In a robot's main joint, a motor pinion drives this gear wheel, which turns the hollow input shaft of a reducer. Datum: the shaft's flange face, Z 0; the wheel lies on the −Z side.

- Shaft: pilot 56 diameter, standing 5 out of the flange; four M5 threads on a 72 circle.
- Pinion: module 1.5, 19 teeth, hardened, from Z +1 to −12; centre distance 75.
- The gear case's floor is at Z −12, and nothing may touch it, screw heads included.
- Peak torque 76 N m at the wheel, either way; up to 1,800 rpm, in oil.
- 80 a year.

The centre distance fixes the tooth count: 2 × 75 / 1.5 − 19 = 81. At the peak the teeth carry 76 / 0.0608 = 1,250 N. On a face 11 mm wide that bends them to about 1,250 / (11 × 1.5 × 0.44) = 170 MPa. 42CrMo4 as sold, at about 30 HRC, bears this and runs well against a hard pinion, so no hardening can distort the teeth after cutting.

The blank is turned and drilled, then hobbed. The pinion is 13 wide, so it overlaps the wheel by 1 mm at each side.

Only the rim needs the full 11 mm. The web is 5 mm thick and flush with the flange side, which leaves a recess 6 mm deep for the M5 heads. They stay 1 mm below the rim, and the rim stays 1 mm off the case. The bore has 0.04 mm of slip on the pilot, and a chamfer to start it.

The model, in CadQuery:

```python
"""Large input wheel. Here z = 0 is the gear case's back, and the shaft's flange face, the brief's Z 0, lies at z = 26; +z points the same way."""

import math
import cadquery as cq

SLIP = 0.04
LEAD_IN = 0.5
CLEAR = {2.5: 2.9, 3: 3.4, 4: 4.5, 5: 5.5, 6: 6.6, 8: 9, 10: 11}

module, width, start = 1.5, 13, 14  # pinion: module, width, distance from the mounting face
pilot, thread, circle = 56, 5, 72  # input shaft: pilot, thread, pitch circle
wheel = 81  # teeth


def polar(r, angle):
    return r * math.cos(math.radians(angle)), r * math.sin(math.radians(angle))


BACKLASH = 0.08


def tooth(module, teeth, backlash):
    """An involute tooth of 20 degrees: its root radius, its tip radius, and its half angle at any radius."""
    pitch, pressure = module * teeth / 2, math.radians(20)
    base, root = pitch * math.cos(pressure), pitch - 1.25 * module
    involute = lambda a: math.tan(a) - a
    half = lambda r: math.degrees(math.pi / 2 / teeth - backlash / 2 / pitch + involute(pressure) - involute(math.acos(base / r)))
    return root, pitch + module, half


def gear_outline(module, teeth, z0):
    """The first tooth points along x."""
    root, tip, half = tooth(module, teeth, BACKLASH)
    middle = (root + tip) / 2

    def spot(r, side, k):
        return polar(r, 360 * k / teeth + side * half(r))

    outline = cq.Workplane("XY", origin=(0, 0, z0)).moveTo(*spot(root, -1, 0))
    for k in range(teeth):
        if k > 0:
            outline = outline.lineTo(*spot(root, -1, k))
        outline = (
            outline.threePointArc(spot(middle, -1, k), spot(tip, -1, k))
            .lineTo(*spot(tip, 1, k))
            .threePointArc(spot(middle, 1, k), spot(root, 1, k))
        )
    return outline.close()


z0, z1 = start + 1, start + width - 1
tip, rim, bore = module * (wheel / 2 + 1) + 0.02, module * (wheel / 2 - 6), (pilot + SLIP) / 2

# turned outline (radius, z)
wheel_outline = [
    (bore, z1 - thread),
    (rim - 1, z1 - thread),
    (rim, z0),
    (tip, z0),
    (tip, z1),
    (bore + LEAD_IN, z1),
    (bore, z1 - LEAD_IN),
]
blank = cq.Workplane("XZ").polyline(wheel_outline).close().revolve(360, (0, 0), (0, 1))

result = (
    gear_outline(module, wheel, z0)
    .extrude(z1 - z0)
    .intersect(blank)
    .faces(">Z")
    .workplane(origin=(0, 0, z1))
    .polarArray(circle / 2, 45, 360, 4)
    .hole(CLEAR[thread])
)
```
